An underwater manipulator slews on a fixed upright post, which is yours. Heights are from the steel pad that it stands on.

The pad has four M12 threads on a 47 mm radius. The turning hub reaches from 18 to 124 mm. It comes with two plastic bushes: 50 mm bore at the bottom, 24 mm long, and 45 mm at the top, 30 mm long. Each has a 2 mm flange outside the hub, the lower one 63 mm across, and its bore is rounded by 2.3 mm at the flanged end. Both want 0.25 mm of play. A 52 mm cap on the post's top, held by one M8 screw, keeps the hub down with 0.4 mm of end play.

When the shoulder ram stalls, the arm tips the post with up to 1.6 kN m. The slewing ram adds 9 kN sideways, 32 mm up. Seawater, no greasing. The pad is welded to a stainless frame that carries zinc anodes. Eight posts a year.

The root decides the size. The slewing ram adds 9 × (32 − 16) mm = 0.14 kN m there. At 49.75 mm, 1.74 kN m gives 144 MPa in 316, against a yield of 205. A 40 mm post would reach 277.

I turn post and flange from one bar, because a weld would sit exactly where the bending peaks. A 2 mm radius eases the corner, and lies clear within the 2.3 mm round of the lower bush.

- **Flange:** 16 mm thick, which carries the lower bush's flange at the right height, and 126 mm across. Four countersunk M12 screws lie flush in it. Their heads begin 33.6 mm from the axis, just outside the bush's flange, which therefore turns on unbroken metal.
- **Journals:** 49.75 mm below and 44.75 mm above, with a short cone between them. The stepped post lets the hub drop on without dragging the lower bush over the upper journal.
- **Top:** at 126.4 mm, for the end play, with an M8 thread 16 mm deep.

Passivated 316 gives the bushes a clean surface to run on. Alone it would pit in the crevices under them, but the frame's zinc anodes protect it through the pad and the four screws.

The model, in CadQuery:

```python
"""Kingpost."""

import cadquery as cq

PITCH = {8: 1.25}
CLEARANCE = {12: 13.5}  # ISO 273 medium clearance holes
SUNK_HEAD = 2.24  # ISO 10642: head over shank
BUSH_PLAY = 0.25
END_PLAY = 0.4
TUBE = (42, 3)
BEAM = (50, 30, 4)
SKID_Z = TUBE[0] / 2
BEAM_TOP = SKID_Z + BEAM[1] / 2
PAD_T = 15
PAD_TOP = BEAM_TOP + PAD_T
KINGPOST_D, KINGPOST_ROOT_R, KINGPOST_BOLTS, KINGPOST_FLANGE = (50, 45), 2, 47, (126, 16)  # its lower and upper journal; the flange lifts the slew cylinder clear of the welded pad
HUB_Z = PAD_TOP + KINGPOST_FLANGE[1] + 2
HUB_H = 106
HUB_NECK = (66, 24)

KINGPOST_H = HUB_Z + HUB_H + 2 + END_PLAY - PAD_TOP
KINGPOST_R, KINGPOST_STEP = [(d - BUSH_PLAY) / 2 for d in KINGPOST_D], KINGPOST_FLANGE[1] + HUB_NECK[1] + 4


def tap(m, depth):
    """A blind tapped hole, down from the origin; it ends in the drill's point."""
    core, end = round(m - PITCH[m] + 0.01, 1), depth + 2 * PITCH[m]
    return (
        cq.Workplane("XZ")
        .polyline([(0, 0), (m / 2, 0), (m / 2, -depth), (core / 2, -depth), (core / 2, -end), (0, -end - 0.3 * core)])
        .close()
        .revolve(360, (0, 0, 0), (0, 1, 0))
    )


def make_kingpost():
    post = (
        cq.Workplane("XZ")
        .moveTo(0, 0)
        .lineTo(KINGPOST_FLANGE[0] / 2, 0)
        .lineTo(KINGPOST_FLANGE[0] / 2, KINGPOST_FLANGE[1])
        .lineTo(KINGPOST_R[0] + KINGPOST_ROOT_R, KINGPOST_FLANGE[1])
        .tangentArcPoint((-KINGPOST_ROOT_R, KINGPOST_ROOT_R))
        .lineTo(KINGPOST_R[0], KINGPOST_STEP)
        .lineTo(KINGPOST_R[1], KINGPOST_STEP + 10)
        .lineTo(KINGPOST_R[1], KINGPOST_H - 1)
        .lineTo(KINGPOST_R[1] - 1, KINGPOST_H)
        .lineTo(0, KINGPOST_H)
        .close()
        .revolve(360, (0, 0, 0), (0, 1, 0))
    )
    post = post.cut(tap(8, 16).translate((0, 0, KINGPOST_H)))
    return (
        post.copyWorkplane(cq.Workplane("XY", origin=(0, 0, KINGPOST_FLANGE[1])))
        .polarArray(KINGPOST_BOLTS, 45, 360, 4)
        .cskHole(CLEARANCE[12], SUNK_HEAD * 12, 90)
    )


result = make_kingpost()
```
